This plate stands in the palm of a motor-driven hand and carries its drive, shafts and thumb. X runs toward the little finger; places are (Y, Z) in mm, Z from the wrist.

- Base: deck at Z 26. Lug faces: X 9 at (-7.5, 31.5) and X 3.5 at (16, 31.5), each with a 5.05 dowel nut.
- Drive at (6, 47): sleeve 21.97 across, its 30 mm flange from X 7. Three M2 screws on radius 13.25, at 20°, 140° and 260° from Y.
- Main shaft at (1, 64.6): bush 7 across, X 2 to 7; 270 N in a full pinch, 470 N when a finger is forced.
- Knuckle at (17, 78.5): bush 8 across, 7 long from X 3.5. Neighbouring hubs leave X 2.2 to 12.
- Thumb shaft at (-25.5, 81.5): 4.95 across, must not turn; 270 N in a full pinch, up to 1,350 N when the thumb is forced, shared with a second support.
- The middle finger's root folds forward past the knuckle, down to about (4, 83).
- Two 1 mm motor leads cross the sleeve near X 0, from 30° to 65° from Y, and need holding.
- 200 a year, no moulds.

The two lug faces fix the plate at 5.5 mm. It is PA12, powder-printed, since 200 a year pay for no mould; the drive's seat and all bores are then sized in one set-up, so that the gear centres don't depend on the print.

The drive sits in a 30.6 mm recess with a 3.5 mm floor, centred by a 22 mm bore. That recess passes within 3 mm of the main shaft's axis, so the shaft's bush has to end at its floor. A 2 mm boss from the main shaft to the knuckle backs the whole length of the knuckle bush.

A strut runs forward round the drive to the thumb's ear, bored 4.9 mm to grip the shaft. The edge between knuckle and ear is hollowed down to about Z 75; a straight edge would meet the folding finger. Two printed fingers, 5.6 mm long, hold the leads on the sleeve. The foot stays 0.3 mm off the deck, so that only the dowel nuts locate it.

CAD program (build123d, mm):

```python
"""Middle cheek."""

import math
from build123d import *

def polar(centre, radius, angle):
    return centre[0] + radius * math.cos(math.radians(angle)), centre[1] + radius * math.sin(math.radians(angle))


def bearing_of(start, end):
    return math.degrees(math.atan2(end[1] - start[1], end[0] - start[0]))


def apex(a, from_a, b, from_b):
    """The point at these distances from a and b, left of the way from a to b."""
    span = math.dist(a, b)
    return polar(a, from_a, bearing_of(a, b) + math.degrees(math.acos((from_a**2 + span**2 - from_b**2) / (2 * from_a * span))))


OUTPUT_PINION = (0.5, 11, 0.35)
WHEEL = (0.5, 62, -0.35)
MAIN_PINION = (0.8, 10, 0.4)
SECTOR = (0.8, 43, -0.4)


def centre_distance(a, b):
    return a[0] * (a[1] + b[1]) / 2


DRIVE = (6, 47)
KNUCKLE = (17, 78.5)
THUMB_PIVOT = (-25.5, 81.5)
MAIN = apex(DRIVE, centre_distance(OUTPUT_PINION, WHEEL), KNUCKLE, centre_distance(MAIN_PINION, SECTOR))
PIVOT_D = 5
KNUCKLE_D = 6
RUN = 0.05
FIRM = 0.05
GAP = 0.3  # beside printed faces
DECK_Z = 26
FRONT_LUG = (-7.5, 31.5)
INNER_REAR_LUG = (16, 31.5)
BARREL_D = 5
MIDDLE_CHEEK_X = (3.5, 9)
THUMB_EAR_R = 5.6
MAIN_EAR_R = 8  # round the knuckle, where the plate takes the grip
MIDDLE_CHEEK = [(-11, DECK_Z + GAP + 1, 1), (17.5, DECK_Z + GAP + 4, 4), (19, 74, 8), (*KNUCKLE, MAIN_EAR_R), (1, 82.5, -8), (-3, 95, -20),
                (*THUMB_PIVOT, THUMB_EAR_R), (-21, 75, 9), (-18.8, 54.5, -8)]
CHEEK_PAD, CHEEK_PAD_T = [(1, 67, 7), (15, 60, 8), (19, 74, 7.5), (*KNUCKLE, MAIN_EAR_R - 0.5), (1, 82.5, -8.4)], 2  # boss from the main shaft to the knuckle
LEAD_FINGERS, LEAD_FINGER_R, LEAD_FINGER_L = (38, 62), 13.5, 5.6  # hold the motor's leads down on its sleeve
SLEEVE_D = 22
FLANGE_D = 30
SLEEVE_FLANGE = (7, 10)
DRIVE_SCREW_R, DRIVE_SCREW_ANGLES = 13.25, (20, 140, 260)
THUMB_SEAT_D = PIVOT_D - RUN - FIRM  # in the middle cheek: the shaft is pressed into both ears
MIDDLE_BORES = [(MAIN, PIVOT_D + 2), (KNUCKLE, KNUCKLE_D + 2), (FRONT_LUG, BARREL_D), (INNER_REAR_LUG, BARREL_D)]
HOUSING_TURN = bearing_of(DRIVE, MAIN)  # for the drive's housing; this plate's screw holes aren't turned
DRIVE_SCREWS, HOUSING_SCREWS = ([polar((0, 0), DRIVE_SCREW_R, angle - turn) for angle in DRIVE_SCREW_ANGLES] for turn in (0, HOUSING_TURN))


def outline(circles):
    """The face inside a band that runs anticlockwise round circles (x, y, radius), and clockwise round those whose radius is negative."""
    lines = []
    for (*a, ra), (*b, rb) in zip(circles, circles[1:] + circles[:1]):
        normal = bearing_of(a, b) - math.degrees(math.acos((ra - rb) / math.dist(a, b)))
        lines.append(Edge.make_line(polar(a, ra, normal), polar(b, rb, normal)))
    arcs = [Edge.make_tangent_arc(a @ 1, a % 1, b @ 0) for a, b in zip(lines, lines[1:] + lines[:1])]
    return Face(Wire([edge for pair in zip(lines, arcs) for edge in pair]))


def rod(centre, d, x0, x1):
    """A cylinder along X."""
    return Solid.make_cylinder(d / 2, x1 - x0, Plane.YZ.shift_origin((0, *centre)).offset(x0))


def slab(face, x0, x1):
    """A face in (Y, Z), drawn out along X."""
    return Solid.extrude(Plane.YZ.offset(x0) * face, (x1 - x0, 0, 0))


def seat(centre, d, mouth, floor, lead=0.3):
    """A bore along X with a lead-in at its mouth."""
    plane = Plane((mouth, *centre), z_dir=(floor - mouth, 0, 0))
    return Solid.make_cylinder(d / 2, abs(floor - mouth), plane).fuse(Solid.make_cone(d / 2 + lead, d / 2, lead, plane))


def cone(centre, x0, r0, x1, r1):
    return Solid.make_cone(r0, r1, abs(x1 - x0), Plane((x0, *centre), z_dir=(x1 - x0, 0, 0)))


x0, x1 = MIDDLE_CHEEK_X
with BuildPart() as cheek:
    add(slab(outline(MIDDLE_CHEEK), x0, x1))
    chamfer(cheek.edges().filter_by(Axis.X, reverse=True), 0.4)
    add(slab(outline(CHEEK_PAD), x1, x1 + CHEEK_PAD_T))
    add([cone(polar(DRIVE, LEAD_FINGER_R, angle), x0, 1.4, x0 - LEAD_FINGER_L, 1.2) for angle in LEAD_FINGERS])
    add([rod(DRIVE, FLANGE_D + 2 * GAP, SLEEVE_FLANGE[0], x1 + CHEEK_PAD_T), seat(DRIVE, SLEEVE_D, SLEEVE_FLANGE[0], x0)], mode=Mode.SUBTRACT)
    add([seat(centre, d, x0, x1 + CHEEK_PAD_T) for centre, d in (*MIDDLE_BORES, (THUMB_PIVOT, THUMB_SEAT_D))], mode=Mode.SUBTRACT)
    add([rod((DRIVE[0] + y, DRIVE[1] + z), 2.2, x0, x1) for y, z in DRIVE_SCREWS], mode=Mode.SUBTRACT)

result = cheek.part
```
